We need the wheel that takes the drive from the servo's third mesh and passes it to the pinion it sits on. At stall that is 0.51 N·m.

The pinion below it has 10 teeth of module 0.5, 20°, shifted +0.4 and thinned by 0.01 mm. Where your wheel sits, those teeth are turned down to 5.5 mm across. They are 4.15 mm across the roots, with hob fillets. The seat is 2.1 mm long and ends in a shoulder; its far end must stand 0.2 mm out of the wheel.

The driving pinion has 10 teeth of module 0.4, 20°, shifted +0.4 and thinned by 0.01 mm, at a centre distance of 8.4 mm. It covers the wheel's full thickness. Backlash is 0.02 mm, the ratio 3.2:1. A shaft collar limits the wheel's radius to 7.0 mm. It runs in grease; 5,000 a year.

The seat leaves 1.9 mm of thickness, and the ratio asks for 32 teeth, shifted −0.4 to keep the centre distance. The tips reach 6.64 mm, which clears the collar by 0.36 mm.

The mesh force is 0.51 N·m / 6.4 mm = 80 N. On 1.9 mm of face and a 4 mm pinion that gives about 1,770 MPa on the flanks. Bronze won't bear it, so the wheel is 16MnCr5, case-hardened.

A round press fit on so short a seat would have to carry the torque by friction. Instead the hole is broached to the outline of the pinion's own teeth, 0.01 mm tight on flanks and tips. Its inner teeth end at 4.7 mm, clear of the root fillets. A 0.3 mm lead-in faces the shoulder side, where the pinion enters.

The blank is parted from bar, broached, and then hobbed on that hole, so teeth and seat run true together.

The part in FreeCAD (millimetres):

```python
"""Wheel 3, drawn upside down: its pinion, which lies below it in the servo, enters here from above, at z = 1.9."""

import FreeCAD as App
import Part
from FreeCAD import Vector
from math import acos, cos, pi, radians, sin, tan


class Teeth:
    def __init__(self, module, count, shift, backlash, angle=20):
        self.module = module
        self.count = count
        self.shift = shift
        self.backlash = backlash
        self.angle = angle

    @property
    def pitch_d(self):
        return self.module * self.count

    @property
    def tip_d(self):
        return self.module * (self.count + 2 + 2 * self.shift)

    @property
    def root_d(self):
        return self.module * (self.count - 2.5 + 2 * self.shift)


def stage(module, pinion, wheel, backlash, shift=0.4, pinion_share=0.01):
    """The wheel, whose tips are the wider, takes most of a loose mesh's backlash."""
    return Teeth(module, pinion, shift, pinion_share), Teeth(module, wheel, -shift, round(backlash - pinion_share, 3))


_, WHEEL_3 = stage(0.4, 10, 32, 0.02)
PINION_3, _ = stage(0.5, 10, 32, 0.02)
WHEEL_3_W = 1.9
LIGHT_PRESS = 0.01
LEAD_IN = 0.3


def polar(r, angle):
    return Vector(r * cos(angle), r * sin(angle), 0)


def flank(teeth, tip_d, thinner=0):
    """One flank from root to tip, as (radius, angle from the tooth's middle)."""
    angle = radians(teeth.angle)
    base = teeth.pitch_d / 2 * cos(angle)
    thick = teeth.module * (pi / 2 + 2 * teeth.shift * tan(angle)) - teeth.backlash - thinner
    start = max(base, teeth.root_d / 2)
    radii = [start + (tip_d / 2 - start) * (k / 4) ** 1.5 for k in range(5)]
    roll = lambda a: tan(a) - a
    return [(r, thick / teeth.pitch_d + roll(angle) - roll(acos(base / r))) for r in radii]


def toothed(teeth, tip_d=None, root_d=None, thinner=0):
    """The outline of a spur gear, with a tooth on +x; a spline of the same teeth has a tip and root of its own."""
    side, root, pitch = flank(teeth, tip_d or teeth.tip_d, thinner), (root_d or teeth.root_d) / 2, 2 * pi / teeth.count
    (foot, wide), (tip, narrow) = side[0], side[-1]
    if foot - root < 0.03:
        side[0], foot = (root, wide), root
    edges = []
    for middle in (k * pitch for k in range(teeth.count)):
        flanks = []
        for way in (-1, 1):
            flank_edges = []
            if foot > root:
                flank_edges.append(Part.LineSegment(polar(root, middle + way * wide), polar(foot, middle + way * wide)).toShape())
            curve = Part.BSplineCurve()
            curve.interpolate([polar(r, middle + way * a) for r, a in side])
            flank_edges.append(curve.toShape())
            flanks.append(flank_edges)
        rising, falling = flanks
        edges += rising
        edges.append(Part.Arc(polar(tip, middle - narrow), polar(tip, middle), polar(tip, middle + narrow)).toShape())
        edges += falling[::-1]
        edges.append(Part.Arc(polar(root, middle + wide), polar(root, middle + pitch / 2), polar(root, middle + pitch - wide)).toShape())
    return Part.Face(Part.Wire(edges))


def stub_d(pinion):
    """Where a pinion enters its wheel, its teeth are turned down to this size and serve as a spline."""
    return round(pinion.pitch_d + pinion.module, 1)


def star_d(pinion):
    """The wheel's inner teeth end on the pinion's base circle, clear of the fillets that the hob leaves at its roots."""
    return round(pinion.pitch_d * cos(radians(pinion.angle)), 1)


def star(pinion):
    """The broached hole that grips a pinion's stub teeth. It follows the curves of their flanks and tips."""
    return toothed(pinion, stub_d(pinion) - LIGHT_PRESS, star_d(pinion), LIGHT_PRESS)


def mouth_d(bore, angle=90):
    """How wide the lead-in of a bore is at its mouth."""
    return bore + 2 * LEAD_IN * tan(radians(angle / 2))


def entry(on, z, angle=90):
    """The lead-in of a star hole whose pinion comes down onto the face at z."""
    r = mouth_d(star_d(on), angle) / 2
    depth = r / tan(radians(angle / 2))
    return Part.makeCone(0, r, depth, Vector(0, 0, z - depth))


teeth = WHEEL_3
face = WHEEL_3_W
on = PINION_3

gear = toothed(teeth).extrude(Vector(0, 0, face))
gear = gear.cut(star(on).extrude(Vector(0, 0, face)))
gear = gear.cut(entry(on, face))

result = gear
Part.show(result)
```
